Please design the top plate of a small classroom robot; we build 3,000 a year. Measure from the middle of the wheel axle.

It sits on five M3 standoffs: 38.8 mm ahead and 38.9 to each side, 99.7 behind and 34 to each side, and one on the centre line 18.3 behind. The controller's M3 posts stand 45 mm to each side, 7.2 ahead and 37.2 behind. The battery holder takes M3 screws on the centre line, 60.1 and 85.1 behind.

Sensor leads, 1.4 mm thick, come up about 35 mm ahead, on the centre line and 20 mm to each side. Two motor leads come up 37 mm to the right, 52 behind.

Pupils bolt on up to 150 g of their own parts with M3 screws, in places we can't foresee, and press on plugs with about 30 N. Bare pins may touch the plate. Don't overhang the tyres, 127 mm over their outer faces, or exceed 195 mm in length.

Nobody knows where pupils will bolt things, so most of the plate is a field of slots. The straight ones are 3.3 mm wide and take an M3 screw anywhere along their length. The motor leads and the outer sensor leads use the same slots; the middle sensor's leads have a 5 mm hole. A pattern like this suits a laser, which needs no mould at this volume, and acrylic can't short a bare pin.

The plate is 3 mm thick, 110 mm wide and 172 mm long, with a round nose and a tapered tail. Fixed parts get 3.4 mm round holes. The parallel slots at 6 mm pitch leave 2.7 mm webs.

The weakest row has six 13.5 mm slots side by side and the centre standoff's hole between them, which leaves 110 − 81 − 3.4 = 25.6 mm of plate. With 30 N in the middle of the 138 mm between front and rear standoffs, and the centre one ignored, the moment is 1,040 N mm. Over 25.6 × 3² / 6 = 38.4 mm³ that is 27 MPa, against about 65 MPa for acrylic. A hard fall may still crack it.

The part in FreeCAD (millimetres):

```python
"""Upper deck."""

import math

import FreeCAD as App
import Part
from FreeCAD import Vector

SIDES = (1, -1)  # left, right
M3_CLEAR = 3.4
DECK_T = 3.0
DECK_W = 110.0
NOSE_Y, NOSE_R, TAPER_Y, TAIL_Y, TAIL_W = -67.5, 75.0, 75.0, 104.5, 79.0
NOSE_CENTRE = NOSE_Y + NOSE_R
SLOT_W = 3.3
T_ANGLES = (-40, -18, 0, 18, 40)
T_STEM_R = 60.5
FRONT_POST = (T_STEM_R * math.sin(math.radians(T_ANGLES[-1])), NOSE_CENTRE - T_STEM_R * math.cos(math.radians(T_ANGLES[-1])))
REAR_POST, MID_POST = (34.0, 99.7), (0.0, 18.3)
FIELD_Y, GRID = 15.0, 6.0  # the upper deck's pattern repeats behind this line
FIELD_ROW, SHORT_SLOT, LONG_SLOT = -42.6, 10.2, 13.0
CROSS_X, COLUMN_X, COLUMN_OFF, EDGE_X, EDGE_Y, CORNER_SLOT = 10.2, 20.2, 8.5, 44.8, -35.2, (40.2, -47.2, 9.0)
SLANT_X, SLANT_Y, SLANT_PITCH = 6.8, -21.6, 10.0
CENTRE_HOLES = [(-62.7, M3_CLEAR), (-51.3, 6.5), (-34.0, 5.0), (-17.8, 6.0)]
BRACKET_X, BRACKET_OFF, BRACKET_ARM, BRACKET_W = (10.0, 27.0, 45.0), 5.2, 6.5, 3.0
LADDER_X, LADDER_PITCH, LADDER_SLOT = (13.0, 29.0, 45.0), 7.0, 13.5
TAIL_HOLE = (40.3, 82.5)
TRAY_Y = 72.6
TRAY_SCREW_Y = 12.5
BOARD_HOLES = (2 * BRACKET_X[-1], 44.4)
TRAY_SCREWS = [(0.0, TRAY_Y + s * TRAY_SCREW_Y) for s in SIDES]

Z = Vector(0, 0, 1)


def line(a, b):
    return Part.LineSegment(Vector(*a), Vector(*b)).toShape()


def arc(a, b, c):
    return Part.Arc(Vector(*a), Vector(*b), Vector(*c)).toShape()


def plate(edges):
    return Part.Face(Part.Wire(edges)).extrude(Z * DECK_T)


def place(shape, x, y, angle):
    return shape.rotated(Vector(0, 0, 0), Z, angle).translated(Vector(x, y, 0))


def hole(x, y, d=M3_CLEAR):
    return Part.makeCylinder(d / 2, DECK_T, Vector(x, y, 0))


def slot(x, y, length, angle=0):
    r = SLOT_W / 2
    c = length / 2 - r
    shape = plate([
        line((-c, -r), (c, -r)),
        arc((c, -r), (c + r, 0), (c, r)),
        line((c, r), (-c, r)),
        arc((-c, r), (-c - r, 0), (-c, -r)),
    ])
    return place(shape, x, y, angle)


def deck_outline():
    corner = NOSE_CENTRE - math.sqrt(NOSE_R**2 - (DECK_W / 2) ** 2)
    side = [(DECK_W / 2, corner), (DECK_W / 2, TAPER_Y), (TAIL_W / 2, TAIL_Y)]
    points = side + [(-x, y) for x, y in reversed(side)]
    edges = [line(a, b) for a, b in zip(points, points[1:])]
    edges.append(arc(points[-1], (0, NOSE_Y), points[0]))
    deck = plate(edges)
    upright = [e for e in deck.Edges if e.BoundBox.ZLength > DECK_T / 2]
    return deck.makeFillet(1.0, upright)


def bracket_slot():
    """The L-shaped slot that lies round a mounting hole."""
    r = BRACKET_W / 2
    end = BRACKET_OFF - BRACKET_ARM
    inner, outer = BRACKET_OFF - r, BRACKET_OFF + r
    bend = BRACKET_OFF + r * math.sqrt(0.5)
    return plate([
        line((end, inner), (inner, inner)),
        line((inner, inner), (inner, end)),
        arc((inner, end), (BRACKET_OFF, end - r), (outer, end)),
        line((outer, end), (outer, BRACKET_OFF)),
        arc((outer, BRACKET_OFF), (bend, bend), (BRACKET_OFF, outer)),
        line((BRACKET_OFF, outer), (end, outer)),
        arc((end, outer), (end - r, BRACKET_OFF), (end, inner)),
    ])


def make_upper_deck():
    columns = [COLUMN_X + k * GRID for k in range(3)]
    bracket_y = FIELD_Y - BOARD_HOLES[1] / 2

    # one quarter of the pattern, mirrored twice
    slots = [(CROSS_X, FIELD_ROW + k * GRID, SHORT_SLOT, 0) for k in range(-2, 3)]
    holes = [(x, FIELD_ROW) for x in columns] + [(x, bracket_y) for x in BRACKET_X]
    slots += [(x, FIELD_ROW + s * COLUMN_OFF, SHORT_SLOT, 90) for x in columns for s in SIDES]
    slots += [(x, EDGE_Y, LONG_SLOT, 90) for x in (EDGE_X, EDGE_X + GRID)]
    slots += [(SLANT_X + k * SLANT_PITCH, SLANT_Y, LONG_SLOT, 45) for k in range(5)]
    slots += [(x, FIELD_Y - k * LADDER_PITCH, LADDER_SLOT, 0) for x in LADDER_X for k in (0.5, 1.5)]
    bracket = bracket_slot()

    cuts = []
    for side in SIDES:
        for end in SIDES:  # front, rear
            for x, y, length, angle in slots:
                cuts.append(slot(side * x, FIELD_Y + end * (y - FIELD_Y), length, side * end * angle))
            for x, y in holes:
                cuts.append(hole(side * x, FIELD_Y + end * (y - FIELD_Y)))
            turns = (0, 180) if side == end else (90, 270)
            for x in BRACKET_X:
                for turn in turns:
                    cuts.append(place(bracket, side * x, FIELD_Y + end * (bracket_y - FIELD_Y), turn))
        cuts.append(slot(side * CORNER_SLOT[0], CORNER_SLOT[1], CORNER_SLOT[2], 90))
        cuts += [hole(side * x, y) for x, y in (FRONT_POST, REAR_POST, TAIL_HOLE)]

    # holes on the centre line
    cuts += [hole(x, y) for x, y in [MID_POST] + TRAY_SCREWS]
    cuts += [hole(0, y, d) for y, d in CENTRE_HOLES]
    return deck_outline().cut(Part.makeCompound(cuts))


result = make_upper_deck()
Part.show(result)
```
